We need 120 feet a year for the middle legs of a small walking robot. The leg is a 4 mm thick aluminium blade that ends in an upright tang, 6 mm wide and 17 mm long, which goes down into the foot. The floor contact must lie 30.5 mm below the tang's shoulder with the leg level.

The leg rocks from 10° down to 8.5° up, and the robot pivots over the planted foot, so the contact must behave the same at every angle. In walking the foot carries 14 N, with up to 7 N sideways from friction, on smooth indoor floors.

A ball meets the floor in the same way however the leg rocks or turns, so the foot is a 32 mm sphere. Its top is cut flat 14.5 mm above the centre, where the blade's shoulder sits: 14.5 + 16 = 30.5 mm to the floor.

At 120 a year a mould does not pay. The foot is printed in PA12, which makes the blind rectangular socket at no extra cost.

That socket is 6.4 x 4.4 mm and 17.5 mm deep. It leaves 0.2 mm a side and 0.5 mm under the tang for glue, and the long tang, not the glue alone, takes the sideways push.

Eight 5.5 mm holes on a 22 mm circle run down from the ball's shoulder to 2 mm above its centre. They save about a tenth of the material and leave the lower half, which does the rolling, whole.

CAD program (FreeCAD, mm):

```python
"""Middle foot."""

import math

import FreeCAD as App
import Part
from FreeCAD import Vector

TANG_W, TANG_L = 6, 17
BALL_D, BALL_TOP, DIMPLES, DIMPLE_D, DIMPLE_CIRCLE, DIMPLE_FLOOR, SOCKET_PLAY = 32, 14.5, 8, 5.5, 22, 2, 0.4
BLADE_T = 4
blade = BLADE_T

foot = Part.makeSphere(BALL_D / 2)
foot = foot.cut(Part.makeBox(BALL_D, BALL_D, BALL_D, Vector(-BALL_D / 2, -BALL_D / 2, BALL_TOP)))

dimples = []
for i in range(DIMPLES):
    a = math.radians((i + 0.5) * 360 / DIMPLES)
    base = Vector(DIMPLE_CIRCLE / 2 * math.cos(a), DIMPLE_CIRCLE / 2 * math.sin(a), DIMPLE_FLOOR)
    dimples.append(Part.makeCylinder(DIMPLE_D / 2, BALL_D / 2, base))
foot = foot.cut(dimples)

socket_w, socket_t, socket_l = TANG_W + SOCKET_PLAY, blade + SOCKET_PLAY, TANG_L + 0.5
foot = foot.cut(Part.makeBox(socket_w, socket_t, socket_l,
                             Vector(-socket_w / 2, -socket_t / 2, BALL_TOP - socket_l)))

result = foot
Part.show(result)
```
